In each powered caster a short upright shaft carries the drive from a spur pinion down to a bevel pinion. We need 400 a year.

Heights are from the underside of the lower bearing. Two 608 bearings (8 mm bore, 7 mm wide) sit at 0 to 7 and 8 to 15 mm, with a shim between; they are already in their housing when the shaft goes in. The spur pinion, 8 mm bore, stands on the upper bearing and reaches to 33 mm. Its M4 set screw is at 20.5 mm. The bevel pinion, also 8 mm bore, hangs from the lower bearing and reaches to -29 mm, with its M4 set screw at -6.5 mm.

Peak torque is 2.3 N m, in both directions. The bevel teeth also push sideways with about 250 N, 25 mm below the datum. Above the bearings the caster is closed; below them the shaft is open to dust from the floor.

Bending governs, not torque. At the lower bearing's edge 250 × 25 = 6,250 N mm acts on an 8 mm section, which gives 125 MPa, and about as much at the flat just below; torsion adds about 23 MPa. Steel 42CrMo4 carries that easily, so the bearings' bore can set the diameter. The shaft is turned from both ends, ground where the bearings sit, as their k5 fit leaves only 0.006 mm, and blackened.

Only the 15 mm under the bearings is a press fit, at 8.005 mm. Both ends are 7.96 mm, so the leading end slides through both bearings and the pinions slip on by hand. The last 15 mm of travel are pressed, with the far bearing's inner ring supported, so that the force doesn't pass through the balls. Short tapers lead from one diameter to the other, and the ends are chamfered.

Each set screw gets a milled flat 8 mm long, 3.5 mm from the axis. It stops the pinion turning, and a burr raised by the screw stays below the round. Both flats face the same way, so they are milled in one clamping. The shaft is 57 mm long: flush with the upper pinion, and 5 mm short of the lower one's end.

The part in CadQuery (millimetres):

```python
"""Drive shaft. The underside of the lower bearing, the brief's datum, lies at z = 104."""

import cadquery as cq

SLIP = 0.04  # comes off a spigot's diameter
JOURNAL_PRESS = 0.005  # is added to a bearing's journal: k5
BEARINGS = {  # bore, outside, width, over the inner ring
    "688": (8, 16, 5, 10.6), "F688": (8, 16, 5, 10.6), "608": (8, 22, 7, 12.5), "6800": (10, 19, 5, 12.9), "6000": (10, 26, 8, 15.1),
    "6804": (20, 32, 7, 23.8), "6820": (100, 125, 13, 112.5),
}
PLATE_Z = 106
SHAFT_D = 8
SHAFT_FLAT = 3.5
SHAFT_FOOT = 80
TABLE_Z, TABLE_TOP = PLATE_Z - 3, PLATE_Z + BEARINGS["6820"][2]
PINION_L = 18
SET_SCREW_IN = 5.5
SHAFT_LIP = 1


def journal(size):
    return BEARINGS[size][0] + JOURNAL_PRESS


top, end = TABLE_TOP + PINION_L, SHAFT_D - SLIP
shaft = (
    cq.Workplane("XZ")
    .polyline([
        (0, SHAFT_FOOT), (end / 2, SHAFT_FOOT), (end / 2, TABLE_Z + SHAFT_LIP - 0.5), (journal("608") / 2, TABLE_Z + SHAFT_LIP),
        (journal("608") / 2, TABLE_TOP), (end / 2, TABLE_TOP + 0.5), (end / 2, top), (0, top),
    ])
    .close()
    .revolve(360, (0, 0), (0, 1))
    .faces("<Z or >Z")
    .edges()
    .chamfer(0.4)
)
for z in (TABLE_Z - SET_SCREW_IN, TABLE_TOP + SET_SCREW_IN):
    flat = cq.Workplane("XY").box(SHAFT_D - SHAFT_FLAT, 2 * SHAFT_D, 8, centered=(False, True, True))
    shaft = shaft.cut(flat.translate((SHAFT_FLAT, 0, z)))

result = shaft
```
